A burner's flame must stand on this part and never run back through it, even when turned low. It lies on a ledge with a 21.6 mm bore, inside a 22.6 mm recess, and a lip with a 21 mm opening is rolled down onto its edge. At full flame about 180 ml/s of cold gas and air mixture passes through, and the part itself reaches some 400 °C; 50,000 a year are required.

Flashback sets the holes. A propane or butane flame can't pass a gap much under 2 mm, so they are 1.1 mm, with a margin for a hot plate. There are 73, which makes 69 mm². At full flame the mixture leaves at 180/69 = 2.6 m/s, well above its burning speed of about 0.4 m/s. Turned low it may fall below that, and then the small holes do the work.

Stainless 304 bears 400 °C without scaling away. The sheet is 0.4 mm thick, perforated and blanked in one die. At 2.25 mm pitch the webs are 1.15 mm, nearly three thicknesses, so the punches don't tear them.

The plate is then domed to a 25 mm radius, which lets its hot middle grow outward instead of buckling either way. At 22.5 mm across it has 0.1 mm of room in the recess, and all holes lie within the lip's opening.

The model, in CadQuery:

```python
"""Flame plate."""

from math import hypot, radians, sin, sqrt
import cadquery as cq

HEAD_D = 24
HEAD_T = 1.2
PLATE_R, PLATE_T, DOME_R = 11.25, 0.4, 25
HOLE_D = 1.1
HOLE_PITCH = 2.25
HOLE_FIELD_R = 10
HEAD_BORE = HEAD_D - 2 * HEAD_T
DOME_CENTRE = -sqrt(DOME_R**2 - (HEAD_BORE / 2) ** 2)  # the dome's underside rests on the edge of the head's ledge
LATTICE = [(HOLE_PITCH * (i + j / 2), HOLE_PITCH * j * sin(radians(60))) for i in range(-6, 7) for j in range(-6, 7)]
FLAME_HOLES = [spot for spot in LATTICE if hypot(*spot) < HOLE_FIELD_R]  # in the flat, before it is domed


def dome_point(x, radius):
    """The point of the dome's section at x, for a dome of the given radius."""
    return (x, DOME_CENTRE + sqrt(radius**2 - x**2))


def flame_hole(spot):
    """The cutter for a spot of the flat plate once it is domed, square to the sheet."""
    x, y = spot
    radius = DOME_R + PLATE_T / 2
    normal = cq.Vector(x, y, sqrt(radius**2 - x**2 - y**2)).normalized()
    start = cq.Vector(0, 0, DOME_CENTRE) + normal * (radius - 2 * PLATE_T)
    return cq.Solid.makeCylinder(HOLE_D / 2, 4 * PLATE_T, start, normal)


top_r = DOME_R + PLATE_T
brim = sqrt(top_r**2 - (PLATE_T - DOME_CENTRE) ** 2)

plate = (
    cq.Workplane("XZ")
    .moveTo(*dome_point(0, DOME_R))
    .threePointArc(dome_point(PLATE_R / 2, DOME_R), (HEAD_BORE / 2, 0))
    .lineTo(PLATE_R, 0)
    .lineTo(PLATE_R, PLATE_T)
    .lineTo(brim, PLATE_T)
    .threePointArc(dome_point(PLATE_R / 2, top_r), dome_point(0, top_r))
    .close()
    .revolve(360, (0, 0, 0), (0, 1, 0))
    .cut(cq.Workplane(obj=cq.Compound.makeCompound([flame_hole(spot) for spot in FLAME_HOLES])))
)

result = plate
```
